- Closes the cell bay in the belly of a walking toy, flush with the curved skin. 100,000 a year.
- Datum: the belly's screw boss, on the ledge plane that faces down; x forward.
- Opening at the ledge: x 4.5 to 62.4, 45.9 mm wide, plus a round lobe of 11.5 mm about the datum. It widens downward at 2 degrees a side.
- The outer skin lies 7.4 to 9 mm below the ledge along the centre line, 6.5 at the datum, and 2 to 3.4 at the side edges.
- Ahead of the opening the belly's skin is 2 mm thick, its inner face about 7 below the ledge at the centre line and 6.6 at 8.5 mm to either side.
- Three AA cells lie lengthwise, their undersides 0.25 above the ledge plane. Contact plates stand at x 5.5 and 60.5 and end at that plane.
- The boss takes a waisted 2.6 x 10 screw: 4.9 head, waist 1.9 x 4.5 long. It must stay in the door.
- Load: a child's press of up to 50 N; the cells' 70 g.

The door has to look like belly skin, open only with a tool and keep its screw. I mould it in ABS, its outside cut from the same surface as the belly, with a 1.5 mm skin.

Two tabs at the front, 5 mm wide and 1.5 thick, reach almost 2 mm ahead of the edge and hook over the belly's skin. One screw at the rear is then enough. Its hole is 2.4 mm: the 2.6 thread is driven through once, and the 1.9 waist then turns freely without falling out. The head bears on a 2 mm floor at the bottom of a 5.6 mm well, below the skin.

Cross ribs rise to the ledge plane. The end ones stand under the contact plates. The two between them, 1 mm thick, lie 0.25 mm under the largest cells, so a hard press brings them to rest on the cells before the skin bends far. The edges lean 2 degrees like the opening, so the door swings in on its tabs and closes with an even 0.25 mm gap. Below the two tabs, though, that lean goes against the draw: over the last 2.4 to 2.8 mm down to the skin it would trap the cavity by 0.1 mm. So the edge under each tab leans back by 0.5 degrees instead, over 5.2 mm, just more than the tab's width; the gap there grows to just under 0.4 mm.

The part in CadQuery (millimetres):

```python
"""Battery door. z is up; the datum, the screw boss on the ledge plane, lies at x -50, y 0, z -28.5."""

import math
import cadquery as cq

DOWN = cq.Vector(0, 0, -1)
SIDES = (1, -1)  # left, right
RIB = 1.5
DRAFT, SKIN_DRAFT = 0.6, 1.5  # the skin leans in from each seam
WELL_D = 5.6
TUBE_D = 8.4
FLOOR = 2.0
TRUNK = (-82,
         (-68, -28, 28, 32, 27, 68, 70),
         (-45, -32.5, 32.5, 36.5, 36, 68, 77),
         (-12, -33, 33, 32, 37, 68, 78),
         (25, -33, 33, 35, 37, 70, 77),
         (50, -30.5, 30.5, 32, 29, 69, 69),
         67)
BAY_X = -17
BAY_L = 55
BAY_W = 45.4
BAY_REAR = BAY_X - BAY_L / 2
BAY_FRONT = BAY_X + BAY_L / 2
LEDGE_Z = -28.5
DOOR_WALL = 1.5
DOOR_REAR, DOOR_FRONT = BAY_REAR - 0.8, BAY_FRONT + 1.7
DOOR_SCREW_X = -50
DOOR_LUG_D = 11
DOOR_RIB_X = 12
DOOR_TAB_Y, DOOR_TAB_W, DOOR_TAB_L, DOOR_TAB_Z = 6, 5, 2, -34.7
DOOR_HOLE_D = 2.4


def spline(knots, values):
    """The natural cubic spline through the values, as a function."""
    n, steps = len(knots), [b - a for a, b in zip(knots, knots[1:])]
    bends, carry = [0.0] * n, [0.0] * n
    for i in range(1, n - 1):
        kink = 6 * ((values[i + 1] - values[i]) / steps[i] - (values[i] - values[i - 1]) / steps[i - 1])
        pivot = 2 * (steps[i - 1] + steps[i]) - steps[i - 1] * carry[i - 1]
        carry[i], bends[i] = steps[i] / pivot, (kink - steps[i - 1] * bends[i - 1]) / pivot
    for i in range(n - 2, 0, -1):
        bends[i] -= carry[i] * bends[i + 1]

    def at(t):
        i = min(max(sum(k <= t for k in knots) - 1, 0), n - 2)
        b = (t - knots[i]) / steps[i]
        a = 1 - b
        return a * values[i] + b * values[i + 1] + ((a**3 - a) * bends[i] + (b**3 - b) * bends[i + 1]) * steps[i] ** 2 / 6

    return at


def slope(degrees):
    return math.tan(math.radians(degrees))


def surface(form, side):
    """A point of one half of a form: t runs from tip to tip (0 to pi), s from rim to rim (-1 to 1). It leans in from the rim."""
    first, *rows, last = form
    middle, reach, lean = (first + last) / 2, (last - first) / 2, slope(SKIN_DRAFT)
    places = [math.acos((middle - r[0]) / reach) for r in rows]
    columns = zip(*[((r[1] + r[2]) / 2, (r[2] - r[1]) / 2 / math.sin(t), r[3 + (side < 0)] / math.sin(t), r[5 + (side < 0)] / 100)
                    for r, t in zip(rows, places)])
    centre, wide, high, full = (spline([0, *places, math.pi], [c[0], *c, c[-1]]) for c in columns)

    def point(t, s):
        k, f = 1 - abs(s), full(t)
        b1, b2, b3 = 3 * k * (1 - k) ** 2, 3 * k * k * (1 - k), k**3
        z, across = high(t) * math.sin(t) * (f * b1 + b2 + b3), math.copysign(1 - b3 - (1 - f) * b2, s)
        return cq.Vector(middle - (reach - lean * z) * math.cos(t), centre(t) + across * (wide(t) * math.sin(t) - lean * z), side * z)

    return point


def loft_half(form, side, inset):
    """One half of a form as a solid on the XY plane, its skin moved in by inset."""
    point, step, tip, rows, spots = surface(form, side), 1e-4, 0.03, 28, 14

    def skin(t, s):
        normal = (point(t + step, s) - point(t - step, s)).cross(point(t, min(s + step, 1)) - point(t, max(s - step, -1)))
        return point(t, s) - normal.normalized() * (side * inset)

    def section(i):
        t = tip + (math.pi - 2 * tip) * i / rows
        points = [skin(t, s) for s in (-1, -0.99, *(2 * j / spots - 1 for j in range(1, spots)), 0.99, 1)]
        sag, end = (points[0].z, points[-1].z), skin(t, 0).x
        points = [cq.Vector(end if i in (0, rows) else p.x, p.y, p.z - sag[2 * j >= len(points)] * (j < 2 or j > spots))
                  for j, p in enumerate(points)]
        ways = [(points[1] - points[0]) * 100, (points[-1] - points[-2]) * 100]
        crown = cq.Edge.makeSpline([points[0], *points[2:-2], points[-1]], tangents=ways,
                                   parameters=[2 * j / spots for j in range(spots + 1)], scale=False)
        keel = (points[0] + points[-1]) * 0.5
        return cq.Wire.assembleEdges([crown, cq.Edge.makeLine(points[-1], keel), cq.Edge.makeLine(keel, points[0])])

    return cq.Solid.makeLoft([section(i) for i in range(rows + 1)])


def post(start, d, length):
    """A round boss or hole, d across at its start, that widens by the draft on its way down."""
    return cq.Solid.makeCone(d / 2, d / 2 + length * slope(DRAFT), length, cq.Vector(*start), DOWN)


def block(xs, ys, zs, draft=DRAFT):
    """A rib or pocket between those limits at its top; it widens downward by the draft."""
    length = max(zs) - min(zs)
    grow = 2 * length * slope(draft)
    return (
        cq.Workplane("XY", origin=(sum(xs) / 2, sum(ys) / 2, min(zs)))
        .rect(max(xs) - min(xs) + grow, max(ys) - min(ys) + grow)
        .extrude(length, taper=draft)
    )


def span(middle, size):
    return middle - size / 2, middle + size / 2


def belly_body(inset=0.0):
    return loft_half(TRUNK, -1, inset)


def door_plan():
    """The door's outline on the ledge, as a prism that widens downward."""
    grow = 12 * slope(2)
    rear, front = DOOR_REAR - grow, DOOR_FRONT + grow
    y, r, lug = BAY_W / 2 + grow, 1.5 + grow, DOOR_LUG_D / 2 + grow
    return (
        cq.Workplane("XY", origin=(0, 0, LEDGE_Z - 12))
        .moveTo(DOOR_SCREW_X, lug)
        .threePointArc((DOOR_SCREW_X - lug, 0), (DOOR_SCREW_X, -lug))
        .lineTo(rear, -lug)
        .lineTo(rear, r - y)
        .tangentArcPoint((rear + r, -y), relative=False)
        .lineTo(front - r, -y)
        .tangentArcPoint((front, r - y), relative=False)
        .lineTo(front, y - r)
        .tangentArcPoint((front - r, y), relative=False)
        .lineTo(rear + r, y)
        .tangentArcPoint((rear, y - r), relative=False)
        .lineTo(rear, lug)
        .close()
        .extrude(12, taper=2)
    )


def door_screw_way():
    return cq.Solid.makeCylinder(DOOR_HOLE_D / 2, FLOOR + 0.2, cq.Vector(DOOR_SCREW_X, 0, LEDGE_Z + 0.1), DOWN)


# the room, less the ribs under contacts and cells and the screw's boss
room = (
    cq.Workplane(obj=belly_body(DOOR_WALL))
    .cut(block((BAY_FRONT - 0.5, DOOR_FRONT + 1), span(0, BAY_W + 4), (LEDGE_Z + 1, -42)))
    .cut(block((BAY_REAR - 0.2, BAY_REAR + 1.1), span(0, BAY_W + 4), (LEDGE_Z + 1, -42)))
)
for s in SIDES:
    room = room.cut(block(span(BAY_X + s * DOOR_RIB_X, 1), span(0, BAY_W + 4), (LEDGE_Z + 1, -42)))
room = room.cut(post((DOOR_SCREW_X, 0, LEDGE_Z + 1), TUBE_D, 14))

door = door_plan().intersect(cq.Workplane(obj=belly_body())).cut(room)
for s in SIDES:
    door = door.union(block((DOOR_FRONT - 1, DOOR_FRONT + DOOR_TAB_L), span(s * DOOR_TAB_Y, DOOR_TAB_W), (DOOR_TAB_Z, DOOR_TAB_Z + RIB), 0))
# under each tab the edge leans back, so that the cavity draws off downward
for s in SIDES:
    door = door.cut(block((DOOR_FRONT + 0.2, DOOR_FRONT + DOOR_TAB_L + 1), span(s * DOOR_TAB_Y, DOOR_TAB_W + 0.2), (DOOR_TAB_Z, -42), 0.5))
door = door.cut(door_screw_way()).cut(post((DOOR_SCREW_X, 0, LEDGE_Z - FLOOR), WELL_D, 10))

result = door
```
